A handbrake's clevis drives its master cylinder through this rod, which carries 4,570 N in compression and rocks 1.2° as the lever swings. From the centre of its rear end, which rocks in a 12 mm round seat in the piston, the clevis pin is 108.5 mm ahead, and the clevis's M8 x 1.25 thread starts 73 mm ahead and is 13.5 mm long. A 6.8 mm jam nut locks it, and the rod's length must be adjustable there. At rest the rear end lies back against a stop washer with an 8.6 mm hole, fitted from the front, and a rubber boot with a 6.6 mm neck grips the shank. Grit and damp reach the front part. The yearly number is 1,500.

A ball end lets the rod rock without a joint pin. It is 11.9 mm in diameter, 0.1 mm under its seat, and too big for the stop washer's hole, so it also holds the rod in. The whole piece is turned from free-cutting steel 11SMnPb30 and zinc plated against damp.

The shank is 7 mm, which the boot's neck grips with 0.4 mm of stretch. For buckling I take the full 108.5 mm between pin and ball. Euler's formula gives π² × 205,000 × 118/108.5² = 20 kN, but that is 527 MPa in the shank, above the steel's yield of about 400 MPa, so the rod is too stocky for it. Johnson's formula, with a slenderness of 108.5/1.75 = 62, gives 400 × (1 − 400 × 62²/(4π² × 205,000)) = 324 MPa, which on 38.5 mm² is 12.5 kN, 2.7 times the load. The thread's root is the weakest section, 4,570/32.8 = 139 MPa.

The M8 thread passes through the washer's 8.6 mm hole, so the washer can go on from that end. It is 34 mm long. Clevis and jam nut use 20.3 mm, and the rest is there for adjustment.

The part in FreeCAD (millimetres):

```python
"""Pushrod."""

import FreeCAD as App
import Part
from FreeCAD import Vector

FACE_X = 107
PIN_X = -13.5
SLOT_L = 22
STOP_X = -14
ROD_D, ROD_THREAD, ROD_THREAD_L = 7, 8, 34
BALL_D = 11.9
BALL_TIP = 5.7
STOP_SEAT = 2
BALL_X = STOP_X + STOP_SEAT
ROD_L = FACE_X + BALL_X - (PIN_X + SLOT_L)

r, thread = ROD_D / 2, ROD_THREAD / 2
profile = Part.makePolygon([
    Vector(0, 0, 0),
    Vector(r, 0, 0),
    Vector(r, 0, ROD_THREAD_L + 1 - ROD_L),
    Vector(thread, 0, ROD_THREAD_L - ROD_L),
    Vector(thread, 0, 1 - ROD_L),
    Vector(thread - 1, 0, -ROD_L),
    Vector(0, 0, -ROD_L),
    Vector(0, 0, 0),
])
rod = Part.Face(profile).revolve(Vector(0, 0, 0), Vector(0, 0, 1), 360)
ball = Part.makeSphere(BALL_D / 2)
above_tip = Part.makeBox(
    2 * BALL_D, 2 * BALL_D, BALL_D, Vector(-BALL_D, -BALL_D, BALL_TIP)
)

result = rod.fuse(ball).cut(above_tip)
Part.show(result)
```
